A robot's upper arm swings sideways on a servo at the shoulder. This piece takes the drive from the servo's horn and passes it to the arm's two side plates.

Datum: the shoulder's roll axis, with u outward and w up, in mm.
- The horn lies flat behind the piece. One screw goes in on the axis, and a 2 mm drive screw 6.5 from it, at 72° up from outward.
- A cap lies in front of the piece, under both screws' heads; its radius is 4.4 round the axis.
- Side plates, 2 thick, have their inner faces at u ±10.25. Each has slots 2.3 wide: one 5.7 long centred at w -35.3, one 6.1 long at w -17.2.
- The bent forearm comes up to w -41.
- Torque: 0.22 N m at stall, reversing often.
- The face is in view, and should carry trim lines round the joint.

The yearly need is 400.

The torque acts in the plane of the piece, where a flat plate is stiffest. I laser-cut it from 2 mm acrylic, and turn it over for the other arm.

At stall the drive screw pushes with 0.22 / 0.0065 = 34 N, which is 8.5 MPa on a 2 mm hole in 2 mm sheet. Both horn holes are reamed to 2.0, so that the screws fit like dowels and the arm doesn't slip at each reversal. A round head of radius 9.7 leaves 2.2 mm outside the drive hole.

Below it the plate fills the gap between the sides, and two tabs at each edge enter their slots. The tabs are 0.1 mm shorter than the slots and have 0.6 mm chamfers to lead them in. The plate ends at w -39.5, short of the forearm.

The trim is cut in the same pass: slots 1.5 mm wide that follow the cap up to 2 mm outside it, a short slit lower down, and a notch in the end.

The part in build123d (millimetres):

```python
"""Upper arm front."""

import math
from build123d import *

SHEET = 2  # extruded acrylic to ISO 7823-2, within 0.2
TAB_NOSE = 0.6
M2_HOLE = 2.2
DRIVE_HOLE = 2  # reamed: a horn's two screws fit the driven plate like dowels
TRIM_SLOT = 1.5  # the chevrons round the horn caps
PIVOT_HOLE = 3  # reamed
HORN_SCREW_AT = 6.5
SHOULDER_HORN = 72
SHOULDER_CHEVRONS = [[(-2.6, 5.6), (-6, 3.6), (-7, -0.6)], [(5.6, 3.2), (6.6, -0.4)]]
ARM_IN = 10.25
ARM_OUT = ARM_IN + SHEET
ARM_TOP_R, ARM_END = 9.7, -39.5
ARM_TABS = [(-35.3, 5.6), (-17.2, 6)]  # middle in w, and length; the undriven plate at the arm's back, the code's other case, has the lower pair only
ARM_SLIT, ARM_NOTCH = (-31.5, 8.5), [(5.4, ARM_END), (3.6, ARM_END + 2)]


def polar(r, degrees):
    return r * math.cos(math.radians(degrees)), r * math.sin(math.radians(degrees))


def both_sides(half):
    return half + [(-x, z) for x, z in reversed(half)]


def holes(points, d=M2_HOLE):
    with Locations(*points):
        Circle(d / 2, mode=Mode.SUBTRACT)


def tabs(x, y, wide, high):
    """A bar whose ends stand out of the plate as tabs, with noses that lead them into their slots."""
    with BuildSketch(mode=Mode.PRIVATE) as bar:
        Rectangle(wide, high)
        chamfer(bar.vertices(), TAB_NOSE)
    with Locations((x, y)):
        add(bar.sketch)


def horn_holes(x, y, arm, d=DRIVE_HOLE):
    with Locations((x, y)):
        holes([(0, 0), polar(HORN_SCREW_AT, arm)], d)


def chevron(points):
    for a, b in zip(points, points[1:]):
        with Locations(Location(((a[0] + b[0]) / 2, (a[1] + b[1]) / 2), math.degrees(math.atan2(b[1] - a[1], b[0] - a[0])))):
            SlotCenterToCenter(math.dist(a, b), TRIM_SLOT, mode=Mode.SUBTRACT)


driven = True

with BuildPart() as plate:
    with BuildSketch():
        Circle(ARM_TOP_R)
        Polygon(*both_sides([(ARM_IN, ARM_END), (ARM_IN, -11), (ARM_TOP_R, 0)]), align=None)
        for w, length in ARM_TABS if driven else ARM_TABS[:1]:
            tabs(0, w, 2 * ARM_OUT, length)
        if driven:
            horn_holes(0, 0, SHOULDER_HORN)
            for points in SHOULDER_CHEVRONS:
                chevron(points)
            chevron([(k * (ARM_SLIT[1] - TRIM_SLOT) / 2, ARM_SLIT[0]) for k in (-1, 1)])
            Polygon(*both_sides(ARM_NOTCH), align=None, mode=Mode.SUBTRACT)
        else:
            holes([(0, 0)], PIVOT_HOLE)
    extrude(amount=SHEET)

result = plate.part
```
